Two status lamps shine through the nose of a small camera drone, and this piece carries one light outward while holding its 3 mm LED. Measured from the back of the 1.2 mm nose wall, it fills a notch 6.25 mm wide and 6.2 mm high, open at the top until the upper shell closes it; the LED enters from behind, is 5.2 mm long and has a 3.8 mm collar 1 mm thick. It sees only dry air, light knocks and the heat of 15 mA, and 400,000 are needed a year.

The piece must be clear and take knocks on the nose, so I mould it in polycarbonate.

A 6 × 6.1 mm block fills the notch. Behind it, a flange 8 mm wide and 1.1 mm thick bears on the wall's inner face, so the lens cannot come out forward; glue holds it against a push from outside. In front, a round window 5.2 mm across stands 1.3 mm proud with a 1 mm edge radius, which spreads the light to the sides.

A sleeve behind the flange lengthens the LED's socket. The bore is 3.05 mm across and 4.25 mm deep, and the LED's collar rests on the sleeve's end. That leaves 1.05 mm of plastic in front of the bore, close to the flange's thickness and to the sleeve's wall of about 1.1 mm. A plain core pin forms the socket.

The part in build123d (millimetres):

```python
"""Lamp lens. z points out, and z = 0 is the back of the nose wall; the socket takes a 3 mm LED."""

import math
from build123d import *

wall = 1.1
draft, rib_draft = 1.0, 0.5  # degrees
play = 0.2  # between mouldings that move
front_arm_z = 26.5
sleeve_h = 5.5
rim_z = front_arm_z + sleeve_h + play
hull_wall = 1.2
lamp_z = 29.1
lamp_w = 6
lamp_d = 5.2
UP = (Align.CENTER, Align.CENTER, Align.MIN)
CUT = Mode.SUBTRACT


def tan(degrees):
    return math.tan(math.radians(degrees))


def oblong(x, y, w, l, r=0):
    with BuildSketch() as sketch:
        with Locations((x, y)):
            RectangleRounded(w, l, r) if r else Rectangle(w, l)
    return sketch.sketch


def drafted(sketch, start, end, taper=draft):
    """The sketch drawn from one height to another, up or down; it narrows on its way."""
    solids = [Solid.extrude_taper(f if f.normal_at().Z > 0 else -f, (0, 0, abs(end - start)), taper) for f in sketch.faces()]
    return [(s if end > start else s.mirror(Plane.XY)).moved(Pos(0, 0, start)) for s in solids]


def bosses(spots, d, start, end, taper=rib_draft, mode=Mode.ADD):
    """Round bosses or cored holes, d across where they start."""
    high = abs(end - start)
    with Locations(*[Location((x, y, start), (0 if end > start else 180, 0, 0)) for x, y in spots]):
        if taper:
            Cone(d / 2, d / 2 - high * tan(taper), high, align=UP, mode=mode)
        else:
            Cylinder(d / 2, high, align=UP, mode=mode)


def holes(spots, d, start, end):
    bosses(spots, d, start, end, 0, CUT)


high = 2 * (rim_z - lamp_z) - 0.1
with BuildPart() as part:
    add(drafted(oblong(0, 0, lamp_w, high), 0, hull_wall))
    add(drafted(oblong(0, 0, lamp_w + 2, high), 0, -wall))
    bosses([(0, 0)], lamp_d, hull_wall, hull_wall + 1.3, 3)
    fillet(part.edges().sort_by(Axis.Z)[-1], 1)
    bosses([(0, 0)], lamp_d, -wall, -2.8, draft)
    holes([(0, 0)], 3.05, -2.8, hull_wall + 0.25)

result = part.part
```
